Last link before a robot's wrist, 300 a year, in coolant mist. x runs from its root face along the roll axis, y left, z up.

Root: flange 136 across, spigot 80 x 3.5, six M6 on a 118 circle (top, bottom and 18° either side), 6 mm dowel at y 54. Wrist axis: along y at x 298. Left, a reducer: body 56, flange 70 seated at y 39, eight M3 on 63. Right, a 30 mm sleeve: flange seated at y -44, four M3 on 37. Between them a head swings to 45° behind vertical both ways. It is 72 across from 47 to 88 from the axis, and nearer in it keeps within y -33 and 28.

Two motors, 40 square and 86 long, with sockets 10 proud on the sides that face each other, lie crosswise: x 73 (flange y 47), x 158 (flange y -47); plate screws M4 at ±18, ±29. Side covers: M4 at x 20 (z ±30), 107, 200, 270 (z ±41), 339 (z 0). Cable tie mounts inside, each held by an M4 screw from outside: x 114 left, x 79 right, both at z 28.5.

A jam pushes the wrist along y, on the left seat only: 1,030 N, or 2,060 N at half reach.

The link has to be a hollow box with a fork, light and closed against mist. Sand-cast A356 in temper T6 gives the inner room from cores without a permanent mould.

The box is 94 mm wide and 92 high, with walls of 8 and 9 mm. Windows 46 mm high in both sides let the motors slide in crosswise. Sideways bending at the first window is 1,030 N × 253 mm on about 44,000 mm³, only 6 MPa.

The fork opens 92 mm behind the wrist axis. At 45° the head's corner comes back 88 mm, so it passes by 4 mm.

The prongs are the weak place. They are 8 mm thick, with bosses of 16 and 12 mm round the seats. The fork's inner corners have a radius of 30, which leaves a lever of 62 mm. As a plain cantilever the left one sees 1,030 × 62 / 981 = 65 MPa at its foot. At half reach that becomes 2,060 × 62 / 981 = 130 MPa, under the 165 MPa proof stress. With corners of radius 10 the lever would be 82 mm and the stress 172 MPa, 7 MPa over, and this jam could bend the prong for good. The head is round, so it clears the wide corners too, and still passes by 4 mm. This jam also needs a test.

Both wrist seats are bored in line from the left in one set-up.

The part in CadQuery (millimetres):

```python
"""Forearm. Its root face lies at x 222, and the wrist axis, B, at x 520."""

import math
import cadquery as cq

UPPER_ARM = 520
BEND = (UPPER_ARM, 0)
LEAD_IN = 0.5
DOWEL = (6, 12)
PITCH = {4: 0.7}
TAP_DRILL = {4: 3.3}
CLEARANCE = {4: 4.5, 6: 6.6}
WAVE17 = {"body": 56, "flange": 70, "length": 26, "thick": 6, "circle": 63}
FORE_ROOT = 222
FORE_FLANGE_R, FORE_FLANGE_END = 68, 235
FORE_HALF, FORE_SIDE, FORK_X = 46, 47, 428
FORE_INSIDE, FORK_GAP, LEFT_BOSS, RIGHT_BOSS = 39, 39, 31, 35
WRIST_MOTOR_X = {"B": 295, "T": 380}  # belts of 550 and 380 mm
B_OUTPUT_Y = 19
SLEEVE_FLANGE = 44
SLEEVE_D = 30
SLEEVE_CIRCLE = 37


def polar(r, angle, centre=(0, 0)):
    return centre[0] + r * math.cos(math.radians(angle)), centre[1] + r * math.sin(math.radians(angle))


def ring(d, angles, centre=(0, 0), first=0):
    """Spots on a bolt circle: at the angles listed, or so many evenly spaced."""
    angles = [360 * k / angles for k in range(angles)] if isinstance(angles, int) else angles
    return [polar(d / 2, first + a, centre) for a in angles]


def grid(firsts, seconds):
    return [(a, b) for a in firsts for b in seconds]


def turned(corners):
    """Revolves a section of (radius, y) corners about the B axis."""
    return (
        cq.Workplane("XY", origin=(UPPER_ARM, 0, 0))
        .polyline(corners)
        .close()
        .revolve(360, (0, 0, 0), (0, 1, 0))
    )


def holes(start, end, d, spots):
    """Cylinders along y between two levels, at spots (x, z)."""
    return cq.Workplane("XZ", origin=(0, start, 0)).pushPoints(spots).circle(d / 2).extrude(start - end)


ROOT_SPOTS = ring(118, [a + b for a in (90, 270) for b in (-18, 0, 18)])
EDGE_SPOTS, NOSE_SPOT, HEEL_SPOTS = grid((329, 422, 492), (-41, 41)), (UPPER_ARM + 41, 0), grid([242], (-30, 30))
COVER_SPOTS = [*EDGE_SPOTS, NOSE_SPOT, *HEEL_SPOTS]
FORE_WINDOWS = [(WRIST_MOTOR_X["B"] - 28, WRIST_MOTOR_X["B"] + 35), (WRIST_MOTOR_X["T"] - 38, WRIST_MOTOR_X["T"] + 25)]  # the motors' sockets face each other
PLATE_SPOTS = grid((-18, 18), (-29, 29))
ROOT_DOWEL = (54, 0)
B_SEAT_Y = B_OUTPUT_Y + WAVE17["length"] - WAVE17["thick"]


def fore_skin():
    """The forearm from the side: straight, and round about the B axis."""
    skin = (
        cq.Workplane("XZ")
        .moveTo(FORE_ROOT + 5, -FORE_HALF)
        .lineTo(UPPER_ARM, -FORE_HALF)
        .threePointArc((UPPER_ARM + FORE_HALF, 0), (UPPER_ARM, FORE_HALF))
        .lineTo(FORE_ROOT + 5, FORE_HALF)
        .close()
        .extrude(FORE_SIDE, both=True)
    )

    # the wide corners shorten the prongs' lever
    fork = (
        cq.Workplane("XY", origin=((FORK_X + 600) / 2, 0, 0))
        .box(600 - FORK_X, 2 * FORK_GAP, 120)
        .edges("|Z")
        .fillet(30)
    )
    skin = skin.cut(fork)

    for s, boss, inner in ((1, LEFT_BOSS, "<Y"), (-1, RIGHT_BOSS, ">Y")):
        section = [(0, s * boss), (44.5, s * boss), (45, s * (FORK_GAP + 1)), (0, s * (FORK_GAP + 1))]
        skin = skin.union(turned(section).faces(inner).edges().fillet(1))

    flange = (
        cq.Workplane("YZ", origin=(FORE_ROOT, 0, 0))
        .circle(FORE_FLANGE_R)
        .extrude(FORE_FLANGE_END - FORE_ROOT)
        .faces(">X")
        .edges()
        .fillet(3)
    )
    skin = skin.union(flange)

    for s, y in grid((1, -1), (-34, 27)):  # gussets beside the root screws
        gusset = (
            cq.Workplane("XZ", origin=(0, y, 0))
            .polyline([(230, s * 40), (230, s * 57), (248, s * 56), (266, s * 40)])
            .close()
            .extrude(-7)
            .edges(cq.selectors.NearestToPointSelector((248, y + 3.5, s * 56)))
            .fillet(6)
        )
        on_flange = cq.selectors.BoxSelector(
            (FORE_FLANGE_END - 1, y - 0.3, s * (FORE_HALF - 0.3)),
            (FORE_FLANGE_END + 0.3, y + 7.3, s * 58),
            boundingbox=True,
        )
        on_arm = cq.selectors.BoxSelector(
            (FORE_FLANGE_END - 0.3, y - 0.3, s * (FORE_HALF - 0.3)),
            (266, y + 7.3, s * (FORE_HALF + 0.3)),
            boundingbox=True,
        )
        skin = skin.union(gusset).edges(on_flange + on_arm).fillet(2.5)
    return skin


def fore_rooms():
    """The room for the wrist motors, with a window on each side of each"""
    room = (
        cq.Workplane("YZ", origin=(FORE_FLANGE_END, 0, 0))
        .rect(2 * FORE_INSIDE, 2 * 37)
        .extrude(FORK_X - 12 - FORE_FLANGE_END)
        .edges("|X")
        .fillet(4)
        .faces(">X")
        .edges()
        .fillet(3.5)
    )
    room = room.union(
        cq.Workplane("YZ", origin=(FORE_ROOT - 20, 0, 0)).circle(32).extrude(FORE_FLANGE_END - FORE_ROOT + 20)
    )
    for x0, x1 in FORE_WINDOWS:
        window = (
            cq.Workplane("XY", origin=((x0 + x1) / 2, 0, 0))
            .box(x1 - x0, 2 * (FORE_SIDE + 20), 46)
            .edges("|Y")
            .fillet(5)
        )
        room = room.union(window)
    return room


part = fore_skin().cut(fore_rooms())

# root seat, with a lead-in
part = part.cut(
    cq.Workplane("XY")
    .polyline([
        (FORE_ROOT, 0),
        (FORE_ROOT, 40 + LEAD_IN),
        (FORE_ROOT + LEAD_IN, 40),
        (FORE_ROOT + 4, 40),
        (FORE_ROOT + 4, 0),
    ])
    .close()
    .revolve(360, (0, 0, 0), (1, 0, 0))
)

# root screws and root dowel
root = cq.Workplane("YZ", origin=(FORE_ROOT, 0, 0))
dowel_depth = DOWEL[1] / 2 + 0.5
part = (
    part.cut(root.pushPoints(ROOT_SPOTS).circle(CLEARANCE[6] / 2).extrude(FORE_FLANGE_END - FORE_ROOT))
    .cut(root.pushPoints([ROOT_DOWEL]).circle(DOWEL[0] / 2).extrude(dowel_depth))
    .cut(root.pushPoints([ROOT_DOWEL]).circle(DOWEL[0] / 2 - 0.1).extrude(dowel_depth + 1))
)

# cap seat and unit seat
cap_r, unit_r = WAVE17["flange"] / 2, WAVE17["body"] / 2
part = part.cut(turned([
    (0, FORE_SIDE),
    (cap_r + LEAD_IN, FORE_SIDE),
    (cap_r, FORE_SIDE - LEAD_IN),
    (cap_r, B_SEAT_Y),
    (unit_r + LEAD_IN, B_SEAT_Y),
    (unit_r, B_SEAT_Y - LEAD_IN),
    (unit_r, LEFT_BOSS),
    (0, LEFT_BOSS),
]))

# sleeve recess and sleeve seat
part = part.cut(turned([
    (0, -FORE_SIDE),
    (23, -FORE_SIDE),
    (23, -SLEEVE_FLANGE),
    (SLEEVE_D / 2 + LEAD_IN, -SLEEVE_FLANGE),
    (SLEEVE_D / 2, -SLEEVE_FLANGE + LEAD_IN),
    (SLEEVE_D / 2, -RIGHT_BOSS),
    (0, -RIGHT_BOSS),
]))

# unit screws and sleeve screws
part = part.cut(holes(B_SEAT_Y, LEFT_BOSS, 3, ring(WAVE17["circle"], 8, BEND, 22.5)))
part = part.cut(holes(-SLEEVE_FLANGE, -RIGHT_BOSS, 3, ring(SLEEVE_CIRCLE, 4, BEND, 45)))

# covers, prongs, motor plates and ties, left and right
for s, boss, motor, tie_x in ((1, LEFT_BOSS, "B", 336), (-1, RIGHT_BOSS, "T", 301)):
    side = s * FORE_SIDE
    plate = [(WRIST_MOTOR_X[motor] + x, z) for x, z in PLATE_SPOTS]
    part = (
        part.cut(holes(side, side - s * 7.5, 4, COVER_SPOTS[:4]))
        .cut(holes(side, side - s * (7.5 + 3 * PITCH[4]), TAP_DRILL[4], COVER_SPOTS[:4]))
        .cut(holes(side, s * boss, 4, COVER_SPOTS[4:]))
        .cut(holes(side, side - s * 8, 4, plate))
        .cut(holes(side, s * FORE_INSIDE, CLEARANCE[4], [(tie_x, 28.5)]))
    )

result = part
```
